The output of a small gearbox leaves the case on both sides. The wheel sits on the far end. This piece is the near end: it runs in the case and takes a buyer's speed disc with a double-D bore, 5.4 mm across and 3.7 mm over the flats, 8 mm deep.

Take z from the case's joint, outward along the axis. The case has a 6.1 mm bore from z = 8.2 to 9.8, and its inner wall is at z = 8.2. A ground steel pin, 2 mm in diameter and 24 mm long, joins the two ends; it is centred on the joint, and its length sets how far apart they stand. A loose gear on the same pin has its face at z = 0.3 and must not drift more than 0.2 mm toward this piece. Between z = 1.6 and 4.0 the rim of a neighbouring gear comes within 2.95 mm of the axis. Radial load 3.1 N, 220 rpm, greased. Quantity: 40,000 a year.

It must be a bearing, a spacer and a disc seat at once, at low load. Moulded acetal slides well on the plastic case and needs no bush.

The journal is 5.9 mm and tapers by 0.1 mm for release. A collar 7.6 mm across ends at z = 8.0, 0.2 mm short of the wall, and stops the shaft from moving outward. From the collar a slim sleeve, at most 4.4 mm across to clear the neighbouring gear, reaches back to z = 0.5, so the loose gear can drift only 0.2 mm toward it. The shaft's own 0.2 mm of play adds to this: in the case the gear can move 0.4 mm, twice what is allowed. The sleeve must become 0.2 mm longer and reach z = 0.3. The gear then moves toward this end only with the shaft, by 0.2 mm, and still has 0.2 mm free at its other face.

The pin is pressed into a 1.95 mm bore from z = 6.8 and stops on a shoulder at z = 12. With the same depth at the other end, the 24 mm pin sets the spacing, not the press. Ahead of the grip the bore is wider, so the pin enters straight. A small vent beyond the shoulder lets air out.

The double-D runs from z = 10.3 to 18.3, with a 0.3 mm lead-in.

The part in FreeCAD (millimetres):

```python
"""Inner shaft. The output's other end. Its sleeve keeps the loose gear in mesh."""

import math

import FreeCAD as App
import Part
from FreeCAD import Vector

CASE_HALF = 9.4
CASE_ROOF = 1.2
CASE_FLOOR = CASE_HALF - CASE_ROOF
SHAFT_D, SHAFT_FLATS, SHAFT_END, FLATS_FROM = 5.4, 3.7, 18.3, 10.3  # the TT gearmotor's double-D shaft
PIN_D = 2.0
PIN_RUNNING = 2.1
PIN_TIGHT = 1.95
AXLE_PIN_L = 24
JOURNAL_D = 5.9
AXLE_SEAT_END = AXLE_PIN_L / 2  # the pin bottoms in both bores, so its length sets the loose gear's end play
END_PLAY = 0.2
COLLAR_R = 3.8
COLLAR_T = 1.2
COLLAR_Z = CASE_FLOOR - END_PLAY - COLLAR_T
SECOND_Z = -0.3  # the loose gear's face, counted from the joint toward the wheel, so against z here


def turned(points):
    """The half section through (radius, height) points, revolved about Z."""
    section = Part.makePolygon([Vector(r, 0, z) for r, z in points + points[:1]])
    return Part.Face(section).revolve(Vector(0, 0, 0), Vector(0, 0, 1), 360)


def double_d(diameter, flats, z=0.0):
    r, y = diameter / 2, flats / 2
    x = math.sqrt(r**2 - y**2)
    return Part.Face(Part.Wire([
        Part.Arc(Vector(x, -y, z), Vector(r, 0, z), Vector(x, y, z)).toShape(),
        Part.LineSegment(Vector(x, y, z), Vector(-x, y, z)).toShape(),
        Part.Arc(Vector(-x, y, z), Vector(-r, 0, z), Vector(-x, -y, z)).toShape(),
        Part.LineSegment(Vector(-x, -y, z), Vector(x, -y, z)).toShape(),
    ]))


def shaft_end(start):
    """A journal from start, and the double-D end with its lead-in."""
    journal = Part.makeCone(JOURNAL_D / 2, JOURNAL_D / 2 - 0.05, FLATS_FROM - start, Vector(0, 0, start))
    end = double_d(SHAFT_D, SHAFT_FLATS, FLATS_FROM).extrude(Vector(0, 0, SHAFT_END - FLATS_FROM))
    end = end.makeChamfer(0.3, [e for e in end.Edges if e.CenterOfMass.z > SHAFT_END - 0.01])
    return journal.fuse(end)


def shaft_bore(start, seat):
    """A shaft's bore: clear of the axle pin from start, gripping it from seat, with a shoulder for its end, and vented beyond."""
    return turned([(0, start), (PIN_RUNNING / 2 + 0.03, start), (PIN_D / 2, seat - 0.2), (PIN_TIGHT / 2, seat), (PIN_TIGHT / 2, AXLE_SEAT_END),
                   (0.5, AXLE_SEAT_END), (0.75, SHAFT_END), (0, SHAFT_END)])


shaft = shaft_end(COLLAR_Z)
sleeve = END_PLAY - SECOND_Z
shaft = shaft.fuse(turned([(0, sleeve), (2.1, sleeve), (2.2, COLLAR_Z), (COLLAR_R, COLLAR_Z), (COLLAR_R, COLLAR_Z + COLLAR_T), (0, COLLAR_Z + COLLAR_T)]))
shaft = shaft.removeSplitter().cut(shaft_bore(sleeve, COLLAR_Z))

result = shaft.removeSplitter()
Part.show(result)
```
